Driving the wheel of a robot vacuum, this gear turns with the output shaft at 99 rpm, passes on 1.12 N m in a jam and keeps the wheel from being pulled out with 18 N. Taking the gear-side face of the rear bush, 11 mm across, as height 0, the shaft has a shoulder at 0.2, then a 4 mm square with corners on a 5.4 mm circle up to 12.2, tapers to a 3 mm nose at 13.8 and carries a 6 mm clip at 15.2. The acetal pinion that drives it is 18 mm away (module 1, 11 teeth, shift +0.3, from −1.1 to 10.4, leaning 0.6° and thinnest at the bottom), below a wheel of 12.2 mm radius that reaches 15.8; the well round it has a 13.6 mm radius and its floor at −1.5. Make 500,000 a year.

Centres of 18 mm at module 1 leave 25 teeth for this wheel. I mould it in PA6, against the pinion's acetal, and make it 10.5 mm wide because a jam puts 1,120 / 12.5 = 90 N on the teeth. They lean 0.6° the opposite way to the pinion's, so that both bear over the whole width.

The bore is a square, 0.08 mm tighter than the shaft's. The flats, not the press, carry the torque: 1,120 / (4 × 11.7 × 1.81² / 3) = 22 MPa in a jam. The gear goes on from above, guided by a 0.3 mm lead-in at the hole's lower mouth. Above the shaft's square the hole opens to about 4.2 mm, which clears the shaft's tapered end.

The hub is 9.8 mm across and passes the wheel overhead by 0.9 mm. Its lower face stops on the shoulder, 0.2 mm off the bush, and takes the outward pull there; its upper end lies just under the clip. Both sides are cored to a central 2.4 mm web, so that the thick wheel shrinks evenly.

The model, in FreeCAD:

```python
"""Output gear. Pressed on the shaft's square, between its shoulder and the clip; its hub runs on the rear bush's flange and so holds the wheel in. The gear-side face of that bush, height 0 in the brief, lies at z = -7 here"""

import math
import FreeCAD as App
import Part
from FreeCAD import Vector


def polar(radius, angle, about=(0, 0)):
    return (about[0] + radius * math.cos(math.radians(angle)), about[1] + radius * math.sin(math.radians(angle)))


def lean(height, angle):
    return height * math.tan(math.radians(angle))


DRAFT = 1.0
FINE_DRAFT = 0.6  # ribs, wide teeth and deep walls
LEAD_IN = 0.3
ROOT_FILLET = 0.5
MESHES = [(0.5, 10, 38), (0.6, 14, 40), (0.8, 11, 29), (1, 11, 25)]
SHIFT, BACKLASH, PRESSURE_ANGLE = 0.3, 0.22, 20  # shift and backlash in modules
PINION_FILLET, WHEEL_FILLET = 0.4, 0.55  # radii of the tooth roots, in modules
OUTPUT_Z, OUTPUT_WIDTH, OUTPUT_HUB_Z, OUTPUT_HUB_R = -7.9, 10.5, 8, 4.9
GEAR_PLAY = 0.1
GEAR_SEAT_D, GEAR_SQUARE, GEAR_SEAT_Z, SEAT_PRESS = 5.4, 4, (-6.8, 5.2), 0.08  # a square with round corners, from the shoulder on which the output gear stops


def section(corners):
    """A half section of (radius, z) corners, revolved about the z axis."""
    points = [Vector(radius, 0, z) for radius, z in corners]
    face = Part.Face(Part.makePolygon(points + points[:1]))
    return face.revolve(Vector(0, 0, 0), Vector(0, 0, 1), 360)


def all_round(edges, count):
    """The wire that these edges form when they are repeated round the z axis."""
    return Part.Wire([edge.rotated(Vector(0, 0, 0), Vector(0, 0, 1), 360 * k / count) for k in range(count) for edge in edges])


def tip_radius(module, teeth, shift):
    return module * (teeth / 2 + 1 + shift)


def root_radius(module, teeth, shift):
    return module * (teeth / 2 - 1.25 + shift)


def toothed(module, teeth, shift, z, grow=0.0):
    """An involute spur outline with round roots and a tooth on +x; grow lays that much on all round."""
    alpha, pitch = math.radians(PRESSURE_ANGLE), module * teeth / 2
    base, tip, root = pitch * math.cos(alpha), tip_radius(module, teeth, shift) + grow, root_radius(module, teeth, shift) + grow

    def half(radius):
        roll = math.acos(min(base / radius, 1))
        thickness = module * (math.pi / 2 + 2 * shift * math.tan(alpha) - BACKLASH / 2)
        return math.degrees(thickness / (2 * pitch) + grow / base + math.tan(alpha) - alpha - math.tan(roll) + roll)

    blend = module * (PINION_FILLET if shift > 0 else WHEEL_FILLET)
    neck = math.sqrt(root * (root + 2 * blend))  # where the root's fillet meets the flank
    foot = max(base, neck)
    toe = half(foot) + math.degrees(math.atan(blend / neck))
    flank = [tip, (foot + tip) / 2, foot]

    def descent(side):
        """The points of each curve from the tip down to the root."""
        curves = [[polar(r, side * half(r)) for r in flank]]
        if foot > neck:
            curves.append([polar(foot, side * half(foot)), polar(neck, side * half(foot))])
        centre = polar(root + blend, side * toe)
        middle = polar(blend, side * (225 + (half(foot) + toe) / 2), centre)
        curves.append([polar(neck, side * half(foot)), middle, polar(root, side * toe)])
        return curves

    tooth = [curve[::-1] for curve in reversed(descent(-1))]
    tooth.append([polar(tip, side * half(tip)) for side in (-1, 0, 1)])
    tooth += descent(1)
    tooth.append([polar(root, angle) for angle in (toe, 180 / teeth, 360 / teeth - toe)])

    edges = []
    for curve in tooth:
        points = [Vector(x, y, z) for x, y in curve]
        edges.append((Part.Arc(*points) if len(points) == 3 else Part.LineSegment(*points)).toShape())
    return all_round(edges, teeth)


def drafted_teeth(module, teeth, shift, thick, thin):
    """Wide teeth, true to size halfway between their thick and thin ends. Pinion and wheel lean opposite ways, and so bear on their whole width."""
    grow = lean(abs(thick - thin) / 2, FINE_DRAFT)
    return Part.makeLoft([toothed(module, teeth, shift, z, way * grow) for z, way in ((thick, 1), (thin, -1))], True, True)


def gear_seat(low, high, low_inset, high_inset):
    """A length of the shaft's square, which drives the wheel, with an inset at either end."""
    a, b = GEAR_SQUARE / 2 - low_inset, GEAR_SQUARE / 2 - high_inset
    square = Part.makeWedge(-a, low, -a, -b, -b, a, high, a, b, b).rotated(Vector(0, 0, 0), Vector(1, 0, 0), 90)
    corners = section([(0, low), (GEAR_SEAT_D / 2 - low_inset, low), (GEAR_SEAT_D / 2 - high_inset, high), (0, high)])
    return square.common(corners)


module, _, teeth = MESHES[3]
rim, front = root_radius(module, teeth, -SHIFT) - 2, OUTPUT_Z + OUTPUT_WIDTH
gear = drafted_teeth(module, teeth, -SHIFT, OUTPUT_Z, front)
for side, way in ((OUTPUT_Z, 1), (front, -1)):
    web = side + way * (OUTPUT_WIDTH - 2.4) / 2
    pocket = section([(OUTPUT_HUB_R, side), (rim, side), (rim - 0.1, web), (OUTPUT_HUB_R + 0.1, web)])
    floor_edges = [e for e in pocket.Edges if isinstance(e.Curve, Part.Circle) and abs(e.CenterOfMass.z - web) < 0.01]
    gear = gear.cut(pocket.makeFillet(ROOT_FILLET, floor_edges))

hub_height = OUTPUT_HUB_Z - front
gear = gear.fuse(Part.makeCone(OUTPUT_HUB_R, OUTPUT_HUB_R - lean(hub_height, DRAFT), hub_height, Vector(0, 0, front)))

shoulder, end = GEAR_SEAT_Z
gear = gear.cut(Part.makeCylinder(OUTPUT_HUB_R + 0.5, shoulder - OUTPUT_Z, Vector(0, 0, OUTPUT_Z)))
gear = gear.cut(gear_seat(shoulder, end, SEAT_PRESS / 2, SEAT_PRESS / 2))
gear = gear.cut(gear_seat(shoulder, shoulder + LEAD_IN, SEAT_PRESS / 2 - LEAD_IN, SEAT_PRESS / 2))
gear = gear.cut(gear_seat(end, OUTPUT_HUB_Z, lean(OUTPUT_HUB_Z - end, DRAFT) - GEAR_PLAY, -GEAR_PLAY))

result = gear
Part.show(result)
```
